We need the front bearing for a toy motor's shaft: 2.00 mm, up to 16,500 rpm, no relubrication in its 20 hours of life.

Take the inside face of the steel housing's end wall as datum. The bearing goes in from that side. Ahead of the datum is a collar with a 5.2 seat, from 0.6 to 2.2 mm in front; between the seat and the datum the hole flares to about 6.8 across. The collar's wall is under 0.5 thick, so don't burst it. Behind the datum, a thrust washer 4 across turns with the rotor; its face sits 0.75 away at mid-play and needs 0.15 of running gap. Up to 10 across is free there.

When someone pulls a gear off, 30 N arrives through that washer, toward the front. Yearly need: 2,000,000.

At 16,500 rpm the shaft's surface moves at 1.73 m/s, and nobody will oil it. Sintered bronze carries its own oil in its pores. It is pressed, sintered, sized on a pin and soaked; reaming would smear the pores shut.

The bore is 2.05, for 0.05 of play. The barrel is 5.225 across, only 0.025 tight in the seat, because the collar is thin. That fit alone shouldn't carry 30 N, so a flange 7.6 across and 0.6 thick lies on the end wall beyond the flare. It takes the pull and squares the bush as it is pressed home. Its rear face leaves the 0.15 gap to the washer.

The bush is 2.8 long and ends flush with the collar. Its ends have 0.15 chamfers with small lands, so the press punches need no sharp edges. A 0.3 fillet joins barrel and flange.

The part in CadQuery (millimetres):

```python
"""Front bush. Pressed in from inside, until its flange lies square on the can's end wall.

z runs rearward from the bush's front end; the datum, the end wall's inside face, is at z = 2.2.
"""

import cadquery as cq

CAN_T = 0.5
NOSE_H = 1.7
NOSE_ROOT = 0.3
BEARING_BORE = 2.05  # sized on a pin, not reamed
NOSE_BORE, BUSH_PRESS = 5.2, 0.025  # H7/r7 on the sized bush
BUSH_CHAMFER, BUSH_LAND, BUSH_FLANGE_D, BUSH_FLANGE_T = 0.15, 0.15, 7.6, 0.6
BUSH_D = NOSE_BORE + BUSH_PRESS
BUSH_L = NOSE_H + CAN_T + BUSH_FLANGE_T

bore_land = BEARING_BORE / 2 + BUSH_LAND
nose_land = BUSH_D / 2 - BUSH_LAND

bush = (
    cq.Workplane("XZ")
    .moveTo(bore_land + BUSH_CHAMFER, 0)
    .lineTo(nose_land - BUSH_CHAMFER, 0)
    .lineTo(nose_land, BUSH_CHAMFER)
    .lineTo(BUSH_D / 2, BUSH_CHAMFER)
    .lineTo(BUSH_D / 2, BUSH_L - BUSH_FLANGE_T - NOSE_ROOT)
    .tangentArcPoint((NOSE_ROOT, NOSE_ROOT))
    .lineTo(BUSH_FLANGE_D / 2, BUSH_L - BUSH_FLANGE_T)
    .lineTo(BUSH_FLANGE_D / 2, BUSH_L)
    .lineTo(bore_land + BUSH_CHAMFER, BUSH_L)
    .lineTo(bore_land, BUSH_L - BUSH_CHAMFER)
    .lineTo(BEARING_BORE / 2, BUSH_L - BUSH_CHAMFER)
    .lineTo(BEARING_BORE / 2, BUSH_CHAMFER)
    .lineTo(bore_land, BUSH_CHAMFER)
    .close()
    .revolve(360, (0, 0, 0), (0, 1, 0))
)

result = bush
```
